- Limits the view in a small optical finder to what a camera takes on a 56 x 84 mm negative, upright, with a 105 mm lens.
- It lies on the flat front of the finder's front lens: 13.95 mm across, focal length -24 mm, in a 14 mm bore. The housing's front face slopes by 1.5 degrees, so the bore goes on 0.54 mm beyond the lens on the side next to the camera's body, but only 0.18 mm on the side away from it; the mask should stay below its mouth.
- Behind that lens: an eyepiece of focal length 43 mm, 18.2 mm away, with the user's eye about 12 mm behind it.
- Datum: the bore's axis. The picture's long side is vertical.
- No load. Sunlight falls on it, and it must not glint.
- Needed: 10,000 a year.

The opening follows from the angle of view. Seen through the eyepiece, the eye seems to lie 34.8 mm behind the front lens. A ray at height h therefore leaves the finder at a slope of h / 34.8 + h / 24. The negative asks 42 / 105 = 0.40 upwards and 28 / 105 = 0.27 sideways, which gives h = 5.7 and 3.8 mm. The opening is 11.4 x 7.6 mm, with 1.5 mm corners.

The rest is a disc of 13.9 mm, an easy fit in the bore. It is 0.1 mm thick, which keeps it 0.08 mm below the mouth on the side away from the body; at 0.3 mm it would stand 0.12 mm out there. Steel DC01, stamped and blackened, gives a clean edge and no glint. It is glued to the lens with the long side upright.

The part in CadQuery (millimetres):

```python
"""Finder mask."""

import cadquery as cq

VIEW_D = 14
VIEW_FRAME = (11.4, 7.6)

t = 0.1  # stays below the bore's mouth, which is only 0.18 beyond the lens on one side

window = cq.Workplane("XY").rect(*VIEW_FRAME).extrude(t).edges("|Z").fillet(1.5)
mask = cq.Workplane("XY").circle(VIEW_D / 2 - 0.05).extrude(t).cut(window)

result = mask
```
